A servo motor drives a strain wave reducer through a floating disc. Your piece is the half on the reducer. The motor goes in blind, so the parts must find each other. Distances are from the reducer's input face, toward the motor.

- Reducer: input flange 54 mm across, six M4 threads on a 45 mm circle, bore 36 mm. Screw heads are 7.6 mm across and 2.2 high.
- Disc: acetal, 65 mm across, from 4.7 to 8.2 mm. It has four slots 8 mm wide, 90° apart, straight from radius 24.7 outward, with round ends that reach in to radius 20.7, edges chamfered 0.5. You use two opposite slots.
- Motor's half: a 32 mm barrel passes through you into the reducer, and may lie 0.4 mm off centre. It should meet you before it meets the reducer.

Peak torque is 7.2 N m, at up to 4,500 rpm, in clean air inside the arm. We build 500 a year.

Two dogs do the work, each 7.96 mm wide, from radius 24.7 to 31.5 and 3.5 mm high. At peak each pushes with 7.2 N m / 56 mm = 128 N. The flat that really touches is about 4.8 by 2 mm, so the acetal sees some 13 MPa, which it stands. The steel side must not wear, so the ring is C45, turned, with dogs and holes milled, and blackened.

The web is 4.5 mm thick. The screw heads are sunk 2.3 mm, just under its face, and the disc slides past the web with a 0.2 mm gap and past the heads with 0.3 mm. A rim 3 mm deep fits over the 54 mm flange and centres the ring.

The bore is 32.8 mm, so the barrel can lie 0.4 mm off centre. It is also narrower than the reducer's 36 mm, so the barrel is guided before it gets there. Milling the dogs takes the turned chamfer at the bore's mouth away, and on the sharp edge that is left, a barrel that comes in blind can catch once it lies more than 0.4 mm off centre. So the mouth has a 0.5 mm chamfer in the web's face, cut after the dogs, which leads in even a sharp-edged barrel from up to 0.9 mm off. The dogs' tips are chamfered over 0.8 mm, so they drop into the slots when the motor is turned by hand.

CAD program (build123d, mm):

```python
"""J2 coupling, the half on the reducer. z = 0 is the reducer's input face, and the motor lies toward -z."""

import math
from typing import NamedTuple
from build123d import *

STOCK = 2.5  # on faces of castings that are machined
LEAD = 0.5  # lead-in chamfers
SLIP = 0.04
PITCH = {3: 0.5, 4: 0.7, 5: 0.8, 6: 1.0, 8: 1.25, 20: 1.5}  # M20 is a fine thread
CLEAR = {3: 3.4, 4: 4.5, 5: 5.5, 6: 6.6, 8: 9}
O_RING_W = 2


def ring(pcd, count, start=0, at=(0, 0)):
    """Spots on a bolt circle."""
    return [(at[0] + pcd / 2 * math.cos(t), at[1] + pcd / 2 * math.sin(t)) for t in (math.radians(start + 360 * k / count) for k in range(count))]


def polar(r, angle, at=(0, 0)):
    return ring(2 * r, 1, angle, at)[0]


def rect(x0, x1, y0, y1, r):
    """The outline of a rectangle with round corners."""
    return [(x1 - r, y0 + r, r), (x1 - r, y1 - r, r), (x0 + r, y1 - r, r), (x0 + r, y0 + r, r)]


class Reducer(NamedTuple):
    """A hollow strain wave unit. Its flange seats on z = 0 and its output looks up."""

    size: int
    od: float
    flange: float
    pcd: float
    screw: int
    body: float
    depth: float
    out_z: float
    length: float
    bore: float
    shaft: float
    out_d: float
    out_pcd: float
    in_d: float
    in_pcd: float
    in_screw: int
    grams: tuple

    @property
    def in_z(self):
        return self.out_z + 1 - self.length


UNIT_32 = Reducer(32, 147, 11, 132, 5, 115, 32.5, 25, 65.5, 36, 44, 97, 72, 54, 45, 4, (3060, 900, 400))
INPUT_SCREWS = 6
OUT_PROUD = 3
TOOTH_FLARE = 1.4
OLDHAM_D = 65
OLDHAM_T = 3.5
OLDHAM_WEB = 4.5
OLDHAM_HUB = 32
OLDHAM_DOG = (24.7, 31.5, 8)
OLDHAM_LEAD = 0.8
OLDHAM_FLOAT = 0.4


def contour(circles, grow=0):
    """The face inside an outline, larger by grow all round."""
    wheels = [(Vector(x, y), r + grow) for x, y, r in circles]
    if len(wheels) == 1:
        return Face(Wire.make_circle(wheels[0][1], Plane(wheels[0][0])))
    pairs = list(zip(wheels, wheels[1:] + wheels[:1]))
    normals = [math.atan2((b - a).Y, (b - a).X) - math.acos((ra - rb) / (b - a).length) for (a, ra), (b, rb) in pairs]
    on = lambda centre, r, t: centre + Vector(math.cos(t), math.sin(t)) * r
    edges = []
    for ((a, ra), (b, rb)), start, end in zip(pairs, normals[-1:] + normals, normals):
        sweep = (end - start) % math.tau if ra > 0 else -((start - end) % math.tau)
        edges.append(Edge.make_three_point_arc(on(a, ra, start), on(a, ra, start + sweep / 2), on(a, ra, end)))
        edges.append(Edge.make_line(on(a, ra, end), on(b, rb, end)))
    return Face(Wire(edges))


def grown(circles, by):
    return [(x, y, r + by) for x, y, r in circles]


def plane(axis, at):
    """The plane across an axis. Its own x and y are the two other coordinates: (y, z), (x, z) or (x, y)."""
    return {"X": Plane.YZ.offset(at), "Y": Plane.XZ.offset(-at), "Z": Plane.XY.offset(at)}[axis]


def point(axis, at, spot):
    return plane(axis, at).from_local_coords(tuple(spot[:2]))


def way(up):
    return point(up[1], 1, (0, 0)) * (1 if up[0] == "+" else -1)


def prism(circles, axis, start, end):
    return Solid.extrude(plane(axis, start) * contour(circles), way("+" + axis) * (end - start))


def slab(circles, levels, rounds=(), axis="Y"):
    """An outline lofted along an axis through levels (place, growth), with the edges at some places rounded (place, radius)."""
    with BuildPart() as body:
        loft([plane(axis, at) * contour(circles, grow) for at, grow in levels], ruled=True)
        for at, radius in rounds:
            fillet([e for e in body.edges() if all(abs(plane(axis, at).to_local_coords(e @ t).Z) < 1e-4 for t in (0, 0.5, 1))], radius)
    return body.part


def turned(profile, axis="Z", spot=(0, 0)):
    """A profile of (radius, place) revolved about an axis through a spot."""
    section = Face(Wire.make_polygon([point(axis, at, (spot[0] + r, spot[1])) for r, at in profile]))
    return Solid.revolve(section, 360, Axis(point(axis, 0, spot), way("+" + axis)))


class Cut(NamedTuple):
    """A machined feature, made from a face that looks up (as "+Y") and lies at a place on that axis.

    face: all above that place, inside an outline and round the islands; drill, tap, ream: holes at spots; gauge: a hole that
    is reamed to its floor; sink: a counterbore; pocket: round recesses; seat: a round recess that fits; groove: a ring for an O-ring,
    by its inner diameter; notch: a round-ended slot from each spot outward, for a screw's head; teeth: flared notches round a pulley;
    chamfer: a lead-in round the top of each island."""

    name: str
    kind: str
    up: str
    at: float
    spots: list
    d: float = 0
    depth: float = 0
    through: bool = False
    islands: tuple = ()
    lead: float = LEAD  # the chamfer at a seat's mouth

    def level(self, depth):
        return self.at - depth if self.up[0] == "+" else self.at + depth

    @property
    def drilled(self):
        """The depth of the drill's full diameter."""
        return self.depth + (0 if self.through else {"tap": 2.5 * PITCH.get(self.d, 0), "ream": 1}.get(self.kind, 0))

    def solids(self):
        axis, r, top = self.up[1], self.d / 2, -0.01
        if self.kind == "face":
            room = prism(self.spots, axis, self.at, self.level(-self.depth))
            return [room.cut(*(prism(i, axis, self.level(1), self.level(-self.depth - 1)) for i in self.islands)) if self.islands else room]
        if self.kind == "chamfer":
            low, high = self.level(self.depth), self.level(top)
            return [prism(grown(i, LEAD), axis, low, high) - slab(i, [(low, 0), (high, top - self.depth)], axis=axis) for i in self.islands]
        if self.kind == "groove":
            return [turned([(x, self.level(z)) for x, z in ((r, top), (r + O_RING_W, top), (r + O_RING_W, self.depth), (r, self.depth))], axis, spot) for spot in self.spots]
        if self.kind in ("notch", "teeth"):
            mouth = r * (TOOTH_FLARE if self.kind == "teeth" else 1)
            return [prism([(x, y, r), (*polar(1.5 * self.d, a, (x, y)), mouth)], axis, self.at, self.level(-self.depth)) for x, y, a in self.spots]
        core = (self.d - {"tap": PITCH.get(self.d), "ream": 0.2}.get(self.kind, 0)) / 2
        mouth = [(r + self.lead, top), (r + self.lead, 0), (r, self.lead)] if self.kind == "seat" else [(r, top)]
        if self.through or self.kind in ("sink", "pocket", "seat"):
            floor = [(r, self.depth + 0.01 * self.through), (0, self.depth + 0.01 * self.through)]
        else:
            floor = [(r, self.depth), *([(core, self.depth), (core, self.drilled)] if core < r else []), (0, self.drilled + 0.6 * core)]
        return [turned([(x, self.level(z)) for x, z in [(0, top), *mouth, *floor]], axis, spot) for spot in self.spots]


def face(name, up, at, outline, height=2 * STOCK + 2, islands=()):
    return Cut(name, "face", up, at, outline, depth=height, islands=islands)


def machine(cuts):
    """Takes the machined features from the part that is being built."""
    for cut in cuts:
        add(cut.solids(), mode=Mode.SUBTRACT)


class Turned(NamedTuple):
    """A turned piece along z. From start, its outside and its bore are steps (diameter, up to); grooves and outside threads are (diameter, from, to)."""

    start: float
    outer: list
    inner: list
    cuts: list = ()
    grooves: list = ()
    threads: list = ()

    def side(self, steps, sign):
        """The outside (sign 1) or the bore (-1) as points (radius, z), with a lead-in on each edge that stands out."""
        points, ends = [], [self.start, *(to for _, to in steps)]
        for k, (d, to) in enumerate(steps):
            for z, inward, other in ((ends[k], 1, k - 1), (to, -1, k + 1)):
                rise = sign * (d - steps[other][0]) / 2 if 0 <= other < len(steps) else 2
                lead = min(LEAD, round(0.3 * min(rise, to - ends[k]), 1)) if d and rise > 0 else 0
                points += [(d / 2 - sign * lead, z), (d / 2, z + inward * lead)][::inward] if lead else [(d / 2, z)]
        return points

    @property
    def section(self):
        bore = self.side(self.inner, -1)
        return self.side(self.outer, 1) + [p for k, p in enumerate(bore) if p[0] or any(q[0] for q in bore[max(k - 1, 0):k + 2]) or k in (0, len(bore) - 1)][::-1]


def bolt_holes(name, up, at, spots, screw, depth):
    return Cut(name, "drill", up, at, spots, CLEAR[screw], depth, True)


def dogs(up, floor, angle, *keep):
    """The two dogs of one half of the Oldham coupling, along x or y, and their lead-ins."""
    inner, outer, width = OLDHAM_DOG
    half = (width - SLIP) / 2
    islands = [[(*polar(y, a + 90, polar(x, a)), r) for x, y, r in rect(inner, outer, -half, half, 1)] for a in (angle, angle + 180)]
    around = face("dogs", up, floor, rect(-44, 44, -44, 44, 4), OLDHAM_T + 0.1, (*islands, *keep))
    return [around, Cut("dogs' lead-ins", "chamfer", up, around.level(-OLDHAM_T), [], depth=OLDHAM_LEAD, islands=islands)]


OLDHAM_SCREWS = ring(UNIT_32.in_pcd, INPUT_SCREWS)
OLDHAM_SINK = 2.3
J2_COUPLING = Turned(-OLDHAM_WEB - OLDHAM_T, [(OLDHAM_D, OUT_PROUD)], [(OLDHAM_HUB + 2 * OLDHAM_FLOAT, 0), (UNIT_32.in_d + SLIP, OUT_PROUD)],
                     [*dogs("-Z", -OLDHAM_WEB, 90),
                      Cut("bore's mouth", "seat", "-Z", -OLDHAM_WEB, [(0, 0)], OLDHAM_HUB, OLDHAM_WEB, lead=OLDHAM_FLOAT + LEAD),  # a cone down to the barrel's size, which chamfers the wider bore by LEAD
                      Cut("screws' heads", "pocket", "-Z", -OLDHAM_WEB, OLDHAM_SCREWS, 8.5, OLDHAM_SINK),
                      bolt_holes("screws", "-Z", OLDHAM_SINK - OLDHAM_WEB, OLDHAM_SCREWS, 4, OLDHAM_WEB - OLDHAM_SINK)])
piece = J2_COUPLING

with BuildPart() as part:
    with BuildSketch(Plane.XZ):
        Polygon(*piece.section, align=None)
        for d, low, high in piece.grooves:
            with Locations((d / 2, low)):
                Rectangle(4, high - low, align=Align.MIN, mode=Mode.SUBTRACT)
    revolve(axis=Axis.Z)
    machine(piece.cuts)

result = part.part
```
